One side of a robot's wrist holds a toothed belt in an open pocket. A lid has to keep sawdust out and take knocks from timber.

The datum is the front pulley's axis on the pocket's flat rim; the rear pulley lies at x = −195 mm.

- The rim's outer edge is the tangent outline round two circles: radius 83 at x = 0 and radius 68 at x = −215. The rim is 17 mm wide, aluminium, and may be drilled and tapped.
- Screw heads stand above the rim: 5 mm at both pulleys and 8 mm at (−104, 14).
- The belt's lower run passes (−85, −31). Its tension must be read there with the lid on.
- The lid rides on the moving wrist, so it should be light.
- 1,500 a year.

The lid follows the rim's outline, 366 × 166 mm, and is 21 mm high. Its inside is 15 mm deep, so the tallest screw head has about 7 mm of room.

A356 cast in sand suits 1,500 a year of a shape this size, and stands knocks better than thin sheet. The top is 6 mm thick. The sides lean 3° outside and 8° inside to leave the mould, and the upper edge is rounded with 12 mm so that timber slides off.

The foot is about 25 mm wide and milled flat, with 3 mm of stock, to close on sealant. Thirteen M6 screws, at most about 72 mm apart, stand 9 mm inside the edge, over the casting's rim. Their seats are cut down to 8 mm above the foot, which keeps the heads below the top. An M18 × 1.5 plug over the belt's lower run opens for the tension meter.

CAD program (CadQuery, mm):

```python
"""A6 cover."""

import math
import cadquery as cq

CLEARANCE = {3: 3.4, 4: 4.5, 5: 5.5, 6: 6.6, 8: 9, 10: 11, 12: 13.5, 16: 17.5, 24: 26}  # ISO 273
FORK_RIM = 17
A6_SIDE = [(-215, 0, 68), (0, 0, 83)]
COVER_H, COVER_WALL, COVER_SEAT = 21, 6, 8
COVER_PLUG = (-85, -31)  # over the belt, whose tension is read through it


def polar(r, angle):
    return r * math.cos(math.radians(angle)), r * math.sin(math.radians(angle))


def outline(circles, z, grow=0):
    """The tangent outline round circles (x, y, r), anticlockwise, at height z."""
    (x0, _, r0), (_, _, r1) = circles
    normal = math.degrees(math.acos((r1 - r0) / x0))
    r0, r1 = r0 + grow, r1 + grow
    (ax, ay), (bx, by) = polar(r0, normal), polar(r1, normal)
    return (
        cq.Workplane("XY", origin=(0, 0, z))
        .moveTo(x0 + ax, ay)
        .threePointArc((x0 - r0, 0), (x0 + ax, -ay))
        .lineTo(bx, -by)
        .threePointArc((r1, 0), (bx, by))
        .close()
    )


def cover_spots(circles):
    """Thirteen screws round the rim of a side cover."""
    (x0, _, r0), (_, _, r1) = circles
    r0, r1 = r0 - 9, r1 - 9
    flank = [(x0 * f, r1 + (r0 - r1) * f) for f in (0.14, 0.41, 0.68, 0.95)]
    half = [polar(r1, 58), *flank, (x0 + polar(r0, 150)[0], polar(r0, 150)[1])]
    return [(r1, 0), *half, *((x, -y) for x, y in half[::-1])]


def cover_skin(circles):
    return outline(circles, -3).extrude(COVER_H + 3, taper=3).faces(">Z").edges().fillet(12)


def cover_room(circles):
    return (
        outline(circles, -6, -FORK_RIM - 7)
        .extrude(COVER_H + 6 - COVER_WALL, taper=8)
        .faces(">Z").edges().fillet(4)
    )


circles = A6_SIDE
(x0, _, r0), (_, _, r1) = circles
spots = cover_spots(circles)

# sealing face
sealing_face = (
    cq.Workplane("XY", origin=((x0 - r0 + r1) / 2, 0, 0))
    .rect(r0 + r1 - x0 + 10, 2 * r1 + 10)
    .extrude(-4)
)

# screw seats
screw_seats = (
    cq.Workplane("XY", origin=(0, 0, COVER_SEAT))
    .pushPoints(spots)
    .circle(23 / 2)
    .extrude(COVER_H - COVER_SEAT + 1)
)

# screws
screws = cq.Workplane("XY").pushPoints(spots).circle(CLEARANCE[6] / 2).extrude(COVER_SEAT + 1)

# plug
plug = (
    cq.Workplane("XY", origin=(0, 0, COVER_H))
    .pushPoints([COVER_PLUG])
    .circle(18 / 2)
    .extrude(-(COVER_WALL + 3))
)

cover = (
    cover_skin(circles)
    .cut(cover_room(circles))
    .cut(sealing_face, clean=False)
    .cut(screw_seats, clean=False)
    .cut(screws, clean=False)
    .cut(plug, clean=False)
)

result = cover
```
